Front plate of an operator's console. Positions are from the middle of its lower edge, seen from the front.

- It closes a tub of 232 x 212 mm, corner radius 9 mm, and is glued to its rim.
- A touch screen goes in from the front. Its body, 179 x 127 mm, is centred across and begins 60.5 mm up. Its front sheet, 1.5 mm thick, is glued onto the plate and reaches at least 8 mm past the body.
- That sheet has a cut-out of 22.6 x 20.6 mm, 84 mm to the right and 32 mm up. The plate must fill it and stand slightly proud.
- An emergency stop button with a 22 mm neck sits 93 mm to the left, 26 mm up, and clamps the plate from both sides.
- A buzzer sounds from behind, 28 mm to the left and 32 mm up.
- Fingers press on it all day.
- Yearly need: 1,800.

Everything on this plate faces front or back, so a plain two-part mould makes it without slides. I mould it in ABS, 3 mm thick, at 232 x 212 mm to match the tub.

The screen's opening is 180 x 128 mm, 0.5 mm more than its body on each side. The rim round it carries the screen's front sheet, so a finger's push goes into the plate. The stop button gets a 22.5 mm hole, within 0.2 mm either way, the buzzer one of 4 mm. At 22 mm the button's hole would be no wider than its neck, and the button might not go in. At 22.5 mm it has 0.5 mm of play, and still 0.3 mm in the smallest hole.

A raised pad of 22 x 20 mm fills the cut-out in the screen's sheet, with a gap of 0.3 mm all round. It is 2 mm high, so it stands 0.5 mm above the 1.5 mm sheet. Solid, it would be 5 mm thick and leave a sink mark in full view. I hollow it from behind by 2 mm, over 16 x 14 mm, which brings it back to 3 mm.

The model, in build123d:

```python
"""Console bezel."""

from build123d import *

UP = (0, 0, 1)
BACK = (0, 1, 0)
RIGHT = (1, 0, 0)
CUT = Mode.SUBTRACT
CONSOLE_HALF = 116
CONSOLE_H = 212
BEZEL_T = 3
STOP_AT, STOP_HOLE, BUZZER_AT, BUZZER_HOLE = (-93, 26), 22.5, (-28, 32), 4  # the stop button's neck is 22


def both(half, middle=0):
    return middle - half, middle + half


def outline(*corners):
    """A closed sketch through (u, v) or (u, v, corner radius)."""
    with BuildSketch(mode=Mode.PRIVATE) as sketch:
        Polygon(*[c[:2] for c in corners], align=None)
        for u, v, radius in (c for c in corners if len(c) > 2 and c[2]):
            fillet(sketch.vertices().sort_by_distance((u, v, 0))[0], radius)
    return sketch.sketch


def rect(us, vs, radius=0):
    return outline((us[0], vs[0], radius), (us[1], vs[0], radius), (us[1], vs[1], radius), (us[0], vs[1], radius))


def disc(centre, d):
    with BuildSketch(mode=Mode.PRIVATE) as sketch:
        with Locations(centre):
            Circle(d / 2)
    return sketch.sketch


def prism(axis, span, *sketches, mode=Mode.ADD):
    """Extrudes sketches over a span of an axis. Their (u, v) are (y, z) for X, (x, z) for Y and (x, y) for Z."""
    plane, way = {"X": (Plane.YZ, RIGHT), "Y": (Plane.XZ, BACK), "Z": (Plane.XY, UP)}[axis]
    start = Pos(Vector(way) * min(span)) * plane.location
    extrude([start * face for sketch in sketches for face in sketch.faces()], abs(span[1] - span[0]), dir=way, mode=mode)


DISPLAY_X = both(90)
DISPLAY_Z = (60, 188)
KEY_X = (41, 84)
KEY_Z = 32


def bezel_outside():
    with BuildPart() as part:
        prism("Y", (0, BEZEL_T), rect(both(CONSOLE_HALF), (0, CONSOLE_H), 9))
        prism("Y", (-2, 0), rect(both(11, KEY_X[1]), both(10, KEY_Z), 3))
    return part.part


with BuildPart() as part:
    add(bezel_outside())
    prism("Y", (0, BEZEL_T), rect(DISPLAY_X, DISPLAY_Z, 2), disc(STOP_AT, STOP_HOLE), disc(BUZZER_AT, BUZZER_HOLE), mode=CUT)
    prism("Y", (BEZEL_T - 2, BEZEL_T), rect(both(8, KEY_X[1]), both(7, KEY_Z), 1), mode=CUT)

result = part.part
```
